Needed, 1,200 times a year: the barrel of a 2 in bore air cylinder, in which a piston with a rubber seal and a plastic wear band slides at 500 mm/s. It stands between two end blocks, 63.5 mm square, whose facing surfaces are 136.5 mm apart. From each a 50.72 mm spigot enters 5.2 mm, with an O-ring centred 3.0 mm from the surface and 51.6 mm across when free. Four tie rods, up to 7.94 mm thick, run past on a 46.7 mm square about the axis and squeeze the barrel with 30 kN. Air inside reaches 17.2 bar. Position switches for 3/8 in dovetail grooves must fit along any side and sense a magnet in the piston. The range is -23 to 74 °C.

Dovetail grooves along the full length ask for an extrusion: the die makes them, and only the ends and bore need machining. Aluminium also lets the magnet's field through to the switches. I use 6063-T6, sawn, faced, honed to 50.8 mm and hard anodised against the sliding seal.

The profile is 60 mm square, inside the end blocks. Its corners enclose the tie rods in 9 mm holes. Each side has two grooves, 3.2 mm deep and 13.2 mm off centre, where the round bore leaves more metal than at mid-side. The thinnest wall between groove and bore is 2.6 mm, and 17.2 bar stresses it to 1.72 × 25.4 / 2.6 = 17 MPa. Between groove and tie rod hole 1.5 mm is left, which holds no air pressure.

Both bore ends open to 52.2 mm over 1.9 mm, at 20° to the axis, so the free O-ring slides in without being cut. That leaves about 900 mm² of end face, which the tie rods load to about 33 MPa.

CAD program (CadQuery, mm):

```python
"""Small tube."""

from math import radians, tan
import cadquery as cq

IN = 25.4
SEAL_ANGLE = 20  # to the axis: lead-ins that a seal passes
SEAL_LEAD_IN = 0.7  # radial, on each bore and rod that a seal enters, and wider than the free seal
PROFILE_SIDE = 60.0
PROFILE_HOLE_D = 9.0  # for the tie rods
DOVETAIL_AT, DOVETAIL_W, DOVETAIL_DEPTH, DOVETAIL_ANGLE, DOVETAIL_R = 13.2, 3 / 8 * IN, 3.2, 15, 0.4

bore, stroke, base_length = 2 * IN, 4.25 * IN, 3.625 * IN
head_t, cap_t = 1.5 * IN, 1 * IN
tie_pitch = 1.84 * IN
tube_l = base_length + stroke - head_t - cap_t


def lead(radial, angle):
    """Length of a lead-in."""
    return radial / tan(radians(angle))


def tube_profile():
    """The small unit's extrusion: four lobes round the tie rods, and eight dovetails between them."""
    half = PROFILE_SIDE / 2
    undercut = DOVETAIL_DEPTH * tan(radians(DOVETAIL_ANGLE))
    mouth, root = DOVETAIL_W / 2, DOVETAIL_W / 2 + undercut
    dovetail = (
        cq.Workplane("XY")
        .polyline([(half, -mouth), (half, mouth), (half - DOVETAIL_DEPTH, root), (half - DOVETAIL_DEPTH, -root)])
        .close()
        .extrude(tube_l)
    )
    profile = (
        cq.Workplane("XY")
        .rect(PROFILE_SIDE, PROFILE_SIDE)
        .extrude(tube_l)
        .edges("|Z")
        .fillet(half - tie_pitch / 2)
    )
    for angle in (0, 90, 180, 270):
        for y in (DOVETAIL_AT, -DOVETAIL_AT):
            profile = profile.cut(dovetail.translate((0, y, 0)).rotate((0, 0, 0), (0, 0, 1), angle))
    return (
        profile.edges("|Z")
        .filter(lambda e: min(abs(e.Center().x), abs(e.Center().y)) < tie_pitch / 2 - 1)
        .fillet(DOVETAIL_R)
        .faces(">Z")
        .workplane(origin=(0, 0, tube_l))
        .rarray(tie_pitch, tie_pitch, 2, 2)
        .hole(PROFILE_HOLE_D)
    )


# the bore, with a lead-in at each end
lead_l = lead(SEAL_LEAD_IN, SEAL_ANGLE)
bore_cut = (
    cq.Workplane("XZ")
    .polyline([
        (0, 0),
        (bore / 2 + SEAL_LEAD_IN, 0),
        (bore / 2, lead_l),
        (bore / 2, tube_l - lead_l),
        (bore / 2 + SEAL_LEAD_IN, tube_l),
        (0, tube_l),
    ])
    .close()
    .revolve(360, (0, 0, 0), (0, 1, 0))
)

result = tube_profile().cut(bore_cut)
```
